On the front of an indoor curtain robot, a fingertip button stops or starts a run by working a switch on the board behind it. 100,000 are needed a year.

Distances are in mm from the flat inner seat of the front wall:
- The wall is 2.4 thick, with a round hole of 8.4.
- The switch's plunger, 3.5 across, ends 1.4 behind the seat. It moves 0.25 and needs 1.6 N.
- The switch's body, 6 × 6, begins 2.2 behind the seat.

The button must not fall out forward, must not rest on the plunger when released, and should lie about flush with the wall. It goes in from behind, before the board.

A cap with a flange does it all: the cap fills the hole, and the flange behind the wall keeps it in. I mould it in ABS, parted and gated at the flange, where the gate's mark is hidden.

The cap is 8 mm across, which leaves 0.2 a side. It is 2.5 high, so it stands 0.1 proud. The flange is 10.2 across and overlaps the wall by 0.9 all round. At 0.9 thick it still clears the switch's body at full travel.

The cap is hollowed to walls of 1.2 and a top of 1.3, to keep the visible face from sinking. A 2.2 mm pin in the middle reaches 1.1 behind the seat. That leaves 0.3 to the plunger, so the switch is free at rest, and the whole stroke is 0.55.

A solid pin would put 2.2 of plastic behind a top of 1.3, and leave a sink mark in the middle of the visible face. So the pin has a 1 mm bore from its tip to the underside of the top. That leaves it a wall of about 0.6, under half the top's thickness, and its rim still lands on the 3.5 plunger.

The model, in CadQuery:

```python
"""Control button. z = 0 is the wall's inner seat, and z points forward, out of the wall."""

import cadquery as cq

DRAFT = 0.7  # degrees
FRONT = 26.2
BUTTON_D = 8
BUTTON_PLAY = 0.3
SEAT_Y = -23.8  # the wall's inner seat; this and BOARD_Y are places in the robot, whose Y runs from front to back
BOARD_Y = -18.1
SWITCH_HIGH = 4.3

high, pin_end = SEAT_Y + FRONT + 0.1, SEAT_Y - BOARD_Y + SWITCH_HIGH + BUTTON_PLAY

cap = cq.Workplane("XY").circle(BUTTON_D / 2).extrude(high).faces(">Z").edges().fillet(0.3)
flange = cq.Workplane("XY").circle((BUTTON_D + 2.2) / 2).extrude(-0.9)
hollow = (
    cq.Workplane("XY", origin=(0, 0, -0.9))
    .circle((BUTTON_D - 2.4) / 2)
    .extrude(high - 1.3 + 0.9, taper=2)
)
# YX faces backward, so the pin narrows towards the switch
pin = (
    cq.Workplane("YX", origin=(0, 0, high - 1.3))
    .circle(2.2 / 2)
    .extrude(high - 1.3 - pin_end, taper=1)
)
pin_hole = (
    cq.Workplane("XY", origin=(0, 0, pin_end))
    .circle(1 / 2)
    .extrude(high - 1.3 - pin_end, taper=DRAFT)
)

button = (
    cap.union(flange)
    .cut(hollow)
    .union(pin)
    .cut(pin_hole)  # a solid pin would sink the visible face
)

result = button
```
